First reduction wheel of a servo, driven straight from the motor, so it is the fastest wheel in the train: 2,870 rpm. Heights are from the deck below it.
- Motor pinion: brass, 8 teeth, module 0.3, 20°, shift +0.5, z 0.1 to 1.6, axis 9 mm away. The wheel must turn 6.375 times slower.
- Brass pinion on the wheel's own axis, to be driven by it: its lower end, z 0.3 to 1.4, has 11 teeth (module 0.3, 20°, shift +0.4) cut down to 3.6 mm across. Above z 1.4 it steps out to full teeth. It runs on a fixed pin, which it shares with the third gear, and stands on a 3.4 mm boss of the deck, z 0 to 0.3.
- Surroundings: a round well of 8.2 mm radius, and another gear passing at z 1.7.

It carries 21 mN m at stall, 2.7 N at the teeth, with light grease. 30,000 are needed each year.

Speed matters more than strength here: 2.7 N over 1.1 mm of face is little, while the teeth pass at 2.3 m/s. Unfilled acetal runs smoothly against brass and needs little grease, and moulding delivers the teeth finished.

Eight times 6.375 gives 51 teeth. At 9 mm centres the wheel is 15.92 mm across, which leaves 0.25 mm to the well. Its teeth are thinned by 0.15 module, 0.045 mm, for backlash.

The wheel is a flat disc 1.1 mm thick, as long as the pinion's cut-down end, with 0.3 mm free above it, and below it outside the boss. A splined hole takes that end 0.04 mm tight on tips and flanks. The torque passes by form, and the fit only keeps the two together.

Three gates in a ring of 4.5 mm radius fill the rim evenly. They lie in 0.12 mm recesses on the underside.

CAD program (build123d, mm):

```python
"""Gear 1. The wheel; its splined hole takes the stub teeth of its pinion. Here z = 0 is its underside, 0.3 mm above the deck."""

import math
from collections import namedtuple
from build123d import *

lead_in = 0.3
press = 0.04
Stage = namedtuple("Stage", "module pinion wheel angle centres shift addendum pinion_thinning wheel_thinning")
stage_1 = Stage(0.3, 8, 51, 20, 9, 0.5, 0.9, 0, 0.15)  # 3 N at stall, brass on acetal
stage_2 = Stage(0.3, 11, 48, 20, 9, 0.4, 1, 0, 0.1)  # 12 N, brass on glass-filled PBT
gear_1_face = 1.1
gear_1_stub_d = 3.6
gear_1_gate_r = 4.5
gate_recess = 0.12  # the gates tear off below the face
UNDER = (Align.CENTER, Align.CENTER, Align.MAX)


def tan(degrees):
    return math.tan(math.radians(degrees))


def polar(r, degrees):
    return (r * math.cos(math.radians(degrees)), r * math.sin(math.radians(degrees)))


def level(z):
    return Plane.XY.offset(z)


def gear_outline(module, teeth, shift, pressure_angle, thinning, addendum=1.0, dedendum=1.25, phase=0.0):
    """Involute teeth with fully rounded roots, the first of them at the angle phase."""
    pitch_r = module * teeth / 2
    base_r = pitch_r * math.cos(math.radians(pressure_angle))
    tip_r, root_r = pitch_r + module * (addendum + shift), pitch_r - module * (dedendum - shift)

    def involute(r):
        a = math.acos(min(base_r / r, 1))
        return math.degrees(math.tan(a) - a)

    def half_tooth(r):
        return math.degrees((math.pi / 2 + 2 * shift * tan(pressure_angle) - thinning) / teeth) + involute(pitch_r) - involute(r)

    # The flanks start where one arc through the root touches both
    start_r = max(base_r, root_r)
    for _ in range(8):
        half_gap = math.radians(180 / teeth - half_tooth(start_r))
        slope = half_gap + math.acos(base_r / start_r)
        start_r = max(base_r, (root_r + start_r * math.sin(half_gap) * (1 - math.sin(slope)) / math.cos(slope)) / math.cos(half_gap))
    spans = [(0, 0.15, 0.4), (0.4, 0.7, 1)] if teeth < 20 else [(0, 0.5, 1)]    # a pinion's flank takes two arcs
    edges = []
    for k in range(teeth):
        a, step = phase + k * 360 / teeth, 360 / teeth
        for side in (-1, 1):
            for span in spans:
                radii = [start_r + (tip_r - start_r) * f for f in span]
                edges.append(Edge.make_three_point_arc(*(polar(r, a + side * half_tooth(r)) for r in radii)))
        edges.append(Edge.make_three_point_arc(*(polar(tip_r, a + side * half_tooth(tip_r)) for side in (-1, 0, 1))))
        edges.append(Edge.make_three_point_arc(polar(start_r, a + half_tooth(start_r)), polar(root_r, a + step / 2), polar(start_r, a + step - half_tooth(start_r))))
    outline = Face(Wire(edges))
    return outline if outline.normal_at().Z > 0 else -outline


def wheel_shift(stage):
    """The wheel's profile shift, which brings the pair to its centre distance."""
    teeth, angle = stage.pinion + stage.wheel, math.radians(stage.angle)
    working = math.acos(stage.module * teeth / 2 * math.cos(angle) / stage.centres)
    return (math.tan(working) - working - math.tan(angle) + angle) * teeth / (2 * math.tan(angle)) - stage.shift


def pinion_of(stage, thinning=0.0, phase=0.0):
    return gear_outline(stage.module, stage.pinion, stage.shift, stage.angle, stage.pinion_thinning + thinning, addendum=stage.addendum, phase=phase)


def wheel_of(stage):
    return gear_outline(stage.module, stage.wheel, wheel_shift(stage), stage.angle, stage.wheel_thinning, dedendum=stage.addendum + 0.25)


def half_pitch(stage):
    return 180 / stage.pinion


def stub_socket(stage, stub_d, mouth_z, floor_z, tip_press=press, flank_press=press):
    """The splined hole in a moulded wheel that grips the stub teeth of the next stage's pinion."""
    root_r = stage.module * (stage.pinion / 2 + stage.shift - 1.25)
    with BuildPart(mode=Mode.PRIVATE) as part:
        with BuildSketch(level(floor_z)):
            add(pinion_of(stage, flank_press / stage.module, half_pitch(stage)))
            Circle((stub_d - tip_press) / 2, mode=Mode.INTERSECT)
            Circle(root_r + 0.12)
        extrude(amount=mouth_z - floor_z)
        with Locations((0, 0, mouth_z)):
            Cone(root_r, stub_d / 2 + 0.05, lead_in, align=UNDER)
    return part.part


def gate_recesses(r, z, d):
    with BuildPart(mode=Mode.PRIVATE) as part:
        with Locations((0, 0, z)):
            with PolarLocations(r, 3):
                Cylinder(d / 2, 2 * gate_recess)
    return part.part


with BuildPart() as part:
    extrude(wheel_of(stage_1), gear_1_face)
    add(stub_socket(stage_2, gear_1_stub_d, gear_1_face, 0), mode=Mode.SUBTRACT)
    add(gate_recesses(gear_1_gate_r, 0, 1.6), mode=Mode.SUBTRACT)

result = part.part
```
